A wafer arm has to report that it is down at the loading station. This part, 180 a year, enters a fixed slot sensor as the arm descends.

- Datum: the lower of two M2.5 threads in the arm's flat side. x points outward along the arm, y away from that side, z up.
- The second thread is at z 7.
- The sensor's slot is centred at x 32.8, y 20.5 and is 5 mm wide. It runs at 110° to the x axis.
- With the arm down, the slot's floor is at z −6.5 and its prongs end at z 2.5.
- A wide plate on the arm covers everything from z 12 up.
- The arm enters from above; it turns only when at least 50 mm higher.
- Load: its own weight and gentle acceleration.

The slot is 33 mm out and 20.5 mm aside, and turned from the arm's side. A strip of 1 mm 5052 sheet with two bends reaches it and ends parallel to the slot.

The strip is 7 mm high, from z 4 to 11. It passes 1 mm below the arm's plate, and 1.5 mm above the prongs when the arm is down.

Only a finger at the end hangs lower. It is 5.5 mm wide and reaches z −5, so it enters the slot by 7.5 mm and stops 1.5 mm above its floor. Being 1 mm thick, it has 2 mm of room on each side for errors of bending and station angle. A 2.5 mm radius strengthens its root.

At the arm the sheet keeps its full 16 mm height, to take both screws in 2.9 mm holes. Their play would let the strip tilt by 3.3° and drop the finger 1.9 mm, onto the slot's floor. So the strip is pressed up against a 1 mm shim under the arm's plate, just before the second bend, while the screws are tightened.

CAD program (OpenSCAD, mm):

```openscad
// Arm flag. The brief's datum is at [43, 24, 175] here; the axes point the same way.

$fn = 96;

eps = 0.01;

function polar(radius, angle) = radius * [cos(angle), sin(angle)];

CLEARANCE = 2.9;  // for M2.5
STATION = 250;
SPACER_END = 39;
CARRIAGE_FACE = 47;
CARRIAGE_HALF = 24;
HOLDER_END = 85;
HOLDER_HALF = 32;
FLAG_Z = [179, 186];
FLAG_THICK = 1;
FLAG_FINGER = [5.5, 170, 2.5];  // the finger's width and end, and the radius at its root
FLAG_WAY = polar(1, -STATION);  // the last leg lies along the sensor's slot, at 110 degrees to x
FLAG_BEND = [80, 33];
FLAG_LEG = 15;
FLAG_LINE = [
    for (x = [SPACER_END, 50]) [x, CARRIAGE_HALF + FLAG_THICK / 2],
    FLAG_BEND,
    FLAG_BEND + FLAG_WAY * FLAG_LEG
];
FLAG_SCREWS = [for (z = [175, 182]) [43, CARRIAGE_HALF + 1, z]];
SCREW_LENGTH = 6;

finger = FLAG_LINE[3] - FLAG_WAY * FLAG_FINGER[0];
across = polar(5, 90 - STATION);

function heading(a, b) = atan2(b.y - a.y, b.x - a.x);

// The arc round a left-hand bend at b, shifted to the left of the line.
function bend(a, b, c, radius, shift) =
    let (
        start = heading(a, b),
        turn = heading(b, c) - start,
        centre = b - polar(radius * tan(turn / 2), start) + polar(radius, start + 90),
        steps = ceil($fn * turn / 360)
    )
    [for (i = [0 : steps]) centre + polar(radius - shift, start - 90 + turn * i / steps)];

// One side of the sheet, shifted to the left of its middle line.
function side(line, radius, shift) =
    let (n = len(line) - 1)
    [
        line[0] + polar(shift, heading(line[0], line[1]) + 90),
        for (i = [1 : n - 1]) each bend(line[i - 1], line[i], line[i + 1], radius, shift),
        line[n] + polar(shift, heading(line[n - 1], line[n]) + 90)
    ];

// The section of a bent sheet round its middle line; the inside radius is one thickness.
module folded(line, thick) {
    right = side(line, 1.5 * thick, -thick / 2);
    left = side(line, 1.5 * thick, thick / 2);
    polygon(concat(right, [for (i = [len(left) - 1 : -1 : 0]) left[i]]));
}

// The rounding between the finger and the underside of the flag.
module finger_root(radius) {
    translate([finger.x, finger.y, FLAG_Z[0]])
        rotate([90, 0, -STATION])
            linear_extrude(2 * FLAG_THICK, center = true)
                difference() {
                    translate([-radius, -radius]) square(radius + eps);
                    translate([-radius, -radius]) circle(radius);
                }
}

// The space under the flag, beside the finger.
module below_flag() {
    difference() {
        translate([0, 0, FLAG_FINGER[1] - eps])
            linear_extrude(FLAG_Z[0] - FLAG_FINGER[1] + eps)
                polygon([
                    [CARRIAGE_FACE, 0],
                    [HOLDER_END, 0],
                    finger - across,
                    finger + across,
                    [CARRIAGE_FACE, HOLDER_HALF]
                ]);
        finger_root(FLAG_FINGER[2]);
    }
}

difference() {
    translate([0, 0, FLAG_FINGER[1]])
        linear_extrude(FLAG_Z[1] - FLAG_FINGER[1])
            folded(FLAG_LINE, FLAG_THICK);

    below_flag();

    // Clearance holes
    for (seat = FLAG_SCREWS)
        translate(seat + [0, eps, 0])
            rotate([90, 0, 0])
                cylinder(d = CLEARANCE, h = SCREW_LENGTH + eps);
}
```
